Glasses lie on the inside of a bin's door in a car roof, and this part keeps them from rattling and getting scratched. Measured from the bin's front wall, the door's inside is flat for 24.4 mm, then curves up at a radius of 68 mm to the rear wall, 70.3 mm away in plan. The side walls are 157 mm apart, but hinge braces 19 and 27 mm from the front wall narrow this to 150 mm. The glasses weigh up to 2 N and the cabin runs from -20 to 70 °C. We need 200,000 a year.

The part has to be soft, thin and quick to lay in. Felt 1 mm thick does this, glued to the door. Bent to the 68 mm curve, its faces stretch or shorten by only 0.5 / 67.5 = 0.7 %, so it lies without folds.

It is one plain strip, cut on a steel-rule die and laid over a hot form. At 148 mm wide it passes between the hinge braces with 1 mm to spare on each side, so it needs no notches. Along the door it has 23.5 mm of flat, a 41° bend and a 1 mm straight end, about 73 mm in all. That leaves a gap of 0.9 mm at the front wall and about 0.6 mm at the rear, so a slightly misplaced liner does not ride up the walls.

CAD program (CadQuery, mm):

```python
"""Liner, drawn upside down: +Z points down to the door, so the flat's glued face is at z = 1.

X runs rearward from the liner's front edge, 0.9 mm behind the bin's front wall; Y = 0 is mid-width.
"""

import math

import cadquery as cq

WALL = 2
REAR_Y = 129
REAR_R = 70
FELT, LINER_HALF, LINER_FRONT = 1, 74, 105.5
LINER_R, LINER_RUN = REAR_R - WALL - FELT, (REAR_Y - LINER_FRONT, -41, 1)
t = FELT
r = LINER_R
width = 2 * LINER_HALF
flat, angle, tail = LINER_RUN


def bend(radius, degrees, along=0):
    """Point on the bend, carried along its tangent."""
    a = math.radians(degrees)
    return (
        flat - radius * math.sin(a) + along * math.cos(a),
        -r + radius * math.cos(a) + along * math.sin(a),
    )


result = (
    cq.Workplane("XZ")
    .moveTo(0, 0)
    .lineTo(0, t)
    .lineTo(flat, t)
    .threePointArc(bend(r + t, angle / 2), bend(r + t, angle))
    .lineTo(*bend(r + t, angle, tail))
    .lineTo(*bend(r, angle, tail))
    .lineTo(*bend(r, angle))
    .threePointArc(bend(r, angle / 2), (flat, 0))
    .close()
    .extrude(width / 2, both=True)
)
```
